- Job: on a drone whose wing is taken off for transport, this post receives one of four wing bolts. It alone fixes the wing's position, fore and aft and sideways.
- Datum: centre of the post's top face, z up.
- From above comes a round foot, 10 in diameter with a 7.2 bore and a 0.3 chamfer, down to z = -15, where it stands. An M6 bolt reaches 12 further.
- The bolt is tightened to 6 N m, about 5 kN, all of it carried by the foot.
- Gusts and landings add some 320 N up or down.
- Beside it stands a 4 mm plywood frame, its face 7 from the axis. The wood is solid from z = -3 to -65.
- The wing is fitted in the field, hundreds of times, from -10 to 40 °C.
- Yearly need: 60.

The foot presses 5 kN on a ring of about 29 mm², or 174 MPa. That rules out a plastic post. 6061-T6 yields at 240, so a plain aluminium bar will do.

I saw it from 20 x 14 flat bar, 56 long, which keeps it on solid wood. The seat is milled: 10.2 bore, 15 deep, leaving 0.2 of play on the foot and walls of 1.9 at the thin sides. A 0.8 lead-in helps the crew find the hole with a wing in their hands. Below the seat the M6 thread runs 15 deep, so the bolt's 12 mm never bottom.

The flat side is bonded to the frame over 20 x 53 mm, where 320 N make only 0.3 MPa. Two M4 cross holes, 40 and 50 down, take screws through the plywood as a second hold. They lie below the drilled thread, so screw and bolt cannot meet.

CAD program (CadQuery, mm):

```python
"""Wing post. The front right one: its bore places the wing."""

import cadquery as cq

PITCH = {3: 0.5, 4: 0.7, 5: 0.8, 6: 1}
PILOT, PILOT_D, BOLT_THREAD = 15, 10.2, 15  # seat's depth and bore, thread's depth; the wing's electrical connectors engage over the last 12, so the foot enters 3 before them
POST_T = 14
WING_POST = (20, 56)
POST_SCREWS = {"wing": (40, 50), "leg": (40, 76), "belly": (27, 40)}  # from the bolted end


def turned(*points):
    """A body of revolution about Z through (radius, height) points."""
    return cq.Workplane("XZ").polyline(points).close().revolve(360, (0, 0, 0), (0, 1, 0))


def tapped(d, depth):
    """A blind thread down from z = 0, drilled three pitches deeper."""
    core, bottom = (d - PITCH[d]) / 2, depth + 3 * PITCH[d]
    return turned((0, 0), (d / 2, 0), (d / 2, -depth), (core, -depth), (core, -bottom), (0, -bottom - 0.6 * core))


LEAD_IN = 0.8
SEAT_SECTION = ((0, 0), (PILOT_D / 2 + LEAD_IN, 0), (PILOT_D / 2, -LEAD_IN), (PILOT_D / 2, -PILOT), (0, -PILOT))  # one half
width, length = WING_POST
screws = POST_SCREWS["wing"]
d = 6
thread_l = BOLT_THREAD
seat = turned(*SEAT_SECTION)

screw_holes = (
    cq.Workplane("YZ")
    .pushPoints([(0, -down) for down in screws])
    .circle(2)
    .extrude(POST_T / 2, both=True)
)

result = (
    cq.Workplane("XY")
    .rect(POST_T, width)
    .extrude(-length)
    .cut(seat)
    .cut(tapped(d, thread_l).translate((0, 0, -PILOT)))
    .cut(screw_holes)
)
```
